Six thousand tyres a year are needed for a light robot car that drives on desks and hard floors and often turns on the spot. The rim is 27.8 mm across and 6.4 mm wide, with a ridge round its middle, 0.6 mm high and 2 mm wide at the foot, and the axle should stand about 17 mm above the floor. Each tyre carries 0.6 N, and up to 80 N for a moment; it must pass 0.01 N m to the rim without creeping round, and go on by hand without glue.

Silicone grips smooth desks and stretches easily over the ridge. The bore is moulded at 27.2 mm, 2.2 % under the rim. At a stiffness of about 1.5 MPa and a 15 mm² section, the stretch squeezes the rim with 2π × 1.5 × 0.022 × 15 = 3 N. The torque asks for 10 / 13.9 = 0.7 N of friction there. A groove inside takes the ridge, so the tyre cannot walk off sideways.

The outside is 33.4 mm as moulded and grows by about 0.5 mm when fitted. It is crowned by 0.7 mm, so the tyre touches near its middle and scrubs less in a turn on the spot.

Seventy cross grooves, 0.35 mm deep, leave ribs for grip. They follow the crown, so both mould halves pull off along the axle. The mould parts on the crown, where a seam of 0.06 mm is allowed.

The model, in build123d:

```python
"""Tyre."""

from build123d import *

TYRE_D, TYRE_W, TYRE_CROWN = 33.4, 6.4, 0.7
SEAM_W, SEAM_H = 0.24, 0.06  # the parting line round the crown
TREAD_RIBS, TREAD_DEPTH, GROOVE_MOUTH, GROOVE_ROOT = 70, 0.35, 0.7, 0.2
TYRE_STRETCH = 0.6
RIM_D = 27.8
RIDGE_W, RIDGE_H = 2, 0.6  # keeps the tyre on the rim

half, bore, crest = TYRE_W / 2, (RIM_D - TYRE_STRETCH) / 2, TYRE_D / 2 - SEAM_H
with BuildPart() as tyre:
    with BuildSketch(Plane.XZ):
        with BuildLine():
            Polyline((crest - TYRE_CROWN, half), (bore, half), (bore, RIDGE_W / 2), (bore + RIDGE_H, RIDGE_W / 4), (bore + RIDGE_H, -RIDGE_W / 4),
                     (bore, -RIDGE_W / 2), (bore, -half), (crest - TYRE_CROWN, -half))
            ThreePointArc((crest - TYRE_CROWN, -half), (crest, 0), (crest - TYRE_CROWN, half))
        make_face()
        Polygon((crest - SEAM_H, -SEAM_W), (crest + SEAM_H, 0), (crest - SEAM_H, SEAM_W), align=None)
    revolve(axis=Axis.Z)
    # Cross grooves, which follow the crown and leave the ribs between them
    with BuildPart(mode=Mode.PRIVATE) as groove:
        with BuildLine(Plane.XZ):
            ThreePointArc((crest - 1.44 * TYRE_CROWN, -1.2 * half), (crest, 0), (crest - 1.44 * TYRE_CROWN, 1.2 * half))
        path = groove.pending_edges[0]
        with BuildSketch(Plane(path @ 0, x_dir=(0, 1, 0), z_dir=path % 0)):
            Polygon((-GROOVE_ROOT / 2, TREAD_DEPTH), (GROOVE_ROOT / 2, TREAD_DEPTH), (GROOVE_MOUTH - GROOVE_ROOT / 2, -TREAD_DEPTH), (GROOVE_ROOT / 2 - GROOVE_MOUTH, -TREAD_DEPTH), align=None)
        sweep()
    with PolarLocations(0, TREAD_RIBS, 90 + 180 / TREAD_RIBS):
        add(groove.part, mode=Mode.SUBTRACT)

result = tyre.part
```
